- 40 needed a year, two in each aircraft.
- The pad sits between a battery and the upright of a plywood frame, and cushions the battery when the aircraft lands on its tail.
- Battery: 3.6 kg. Its end face is 112 mm wide and 78 mm high, with 6 mm corner radii.
- Frame: two flat uprights, each 20 mm wide, centred 46.5 mm either side of the battery's middle. They run past the battery's full height.
- Gap from battery to frame: 4 mm.
- Landing: 3 g straight into the frame, shared by two pads.
- The battery is changed often, and slides down past the pad.

Landing pushes with 3.6 × 9.81 × 3 = 106 N, or 53 N on each pad. Soft foam spreads this and takes up small differences in battery length, which a hard block would not.

The pad is a plain block, 18 × 66 × 4 mm, laser-cut from sheet of the gap's thickness. At 18 mm wide it stays 1 mm inside each edge of the upright, so no foam hangs over to catch the battery as it slides in. Its outer edge lies 55.5 mm from the middle, within the battery's corner zone, so its height is 78 − 2 × 6 = 66 mm. It then bears only on the flat of the end face.

The pressure is 53 / (18 × 66) = 0.045 MPa. How far the foam sinks under that is to be tested. The back is glued to the frame, so the pad stays put when the battery comes out.

CAD program (OpenSCAD, mm):

```openscad
// Battery pad.

$fn = 96;

battery = [112, 220, 78];
battery_pad = 4;
pad_width = 18;
pad_length = battery[2] - 12;

translate([-pad_width / 2, -pad_length / 2, 0])
    cube([pad_width, pad_length, battery_pad]);
```
